- A rib under the sheet-steel top of a battery lift table. It carries loads on the sheet out to the top's two long skirts.
- The sheet is 2.5 thick. The skirts' inner faces are 795 apart, and each bend between sheet and skirt has an inner radius of 2.5.
- The frame, over which the top slides sideways, lies 45.5 below the sheet's underside.
- Ribs stand 143 apart. The load comes through loose pads with feet of 120 diameter, and no foot may fit between two ribs.
- Worst case: two pads on one rib, a quarter of 1000 kg each (2.45 kN), 250 either side of the middle.
- The two middle ribs, 90 apart, also hold 8 mm plates between them, which ride on rollers.
- Oil, coolant and salt get underneath.
- Eight per table, 4,000 a year.

Square tube is stiff for its height and gives the sheet a flat seat, so each rib is 35 x 35 x 2 in S355.

The height of 35 leaves 10.5 above the frame. The width leaves gaps of 108 between ribs at 143 pitch, less than a pad's 120 foot, so none fits between two.

Each pad's 2.45 kN acts 147.5 from its skirt. That is 361 Nm, and on a section modulus of about 2630 mm3 it gives 137 N/mm2. S355 keeps a factor of 2.6 on yield.

The rib is 794.4 long at its underside, which leaves 0.3 at each skirt for welding. Both ends are mitred by 5 degrees, so the upper side is about 3 shorter at each end. A square end would foul the bend between sheet and skirt.

At 4,000 a year, two saw cuts and no drilling keep it cheap. The ribs are welded in and powder coated with the top.

CAD program (build123d, mm):

```python
"""Top stiffener. A rib from one long skirt to the other, with its underside at +y; its mitred ends clear the top's bends."""

from math import radians, tan
from build123d import *

FAR = (0, 1, 0)
WELD_PLAY = 0.6
BOX_WALL = 3
LIGHT_WALL = 2
TOP_W = 800
TOP_T = 2.5
STIFFENER_W = 35
STIFFENER_MITRE = 5
STIFFENER_L = TOP_W - 2 * TOP_T - WELD_PLAY
SCREW_HOLE, HEAD_HOLE = 15, 25  # for other tubes, in which M8 screws shift 3.5 each way; this rib has none


def drilling(at, way, *steps):
    """The room of a stepped hole that enters at a point: steps (diameter, depth), each with how it is cut if not by a twist drill."""
    first, *rest = [Solid.make_cylinder(d / 2, depth, Plane(at, z_dir=way)) for d, depth, *_ in steps]
    return first.fuse(*rest) if rest else first


def make_box_tube(w, h, length, wall=BOX_WALL, screws=()):
    """Rectangular tube along z. At each of screws an M8 screw passes the wall at +y, and its head and washer the wall at -y."""
    with BuildPart() as part:
        with BuildSketch():
            RectangleRounded(w, h, 1.5 * wall)
            RectangleRounded(w - 2 * wall, h - 2 * wall, 0.5 * wall, mode=Mode.SUBTRACT)
        extrude(amount=length)
        for z in screws:
            add(drilling((0, -h / 2, z), FAR, (HEAD_HOLE, h / 2), (SCREW_HOLE, h)), mode=Mode.SUBTRACT)
    return part.part


side, back = STIFFENER_W / 2, STIFFENER_W * tan(radians(STIFFENER_MITRE))
with BuildPart() as part:
    add(make_box_tube(STIFFENER_W, STIFFENER_W, STIFFENER_L, LIGHT_WALL))
    with BuildSketch(Plane.YZ):
        Polygon((side, 0), (side, STIFFENER_L), (-side, STIFFENER_L - back), (-side, back), align=None)
    extrude(amount=STIFFENER_W, both=True, mode=Mode.INTERSECT)

result = part.part
```
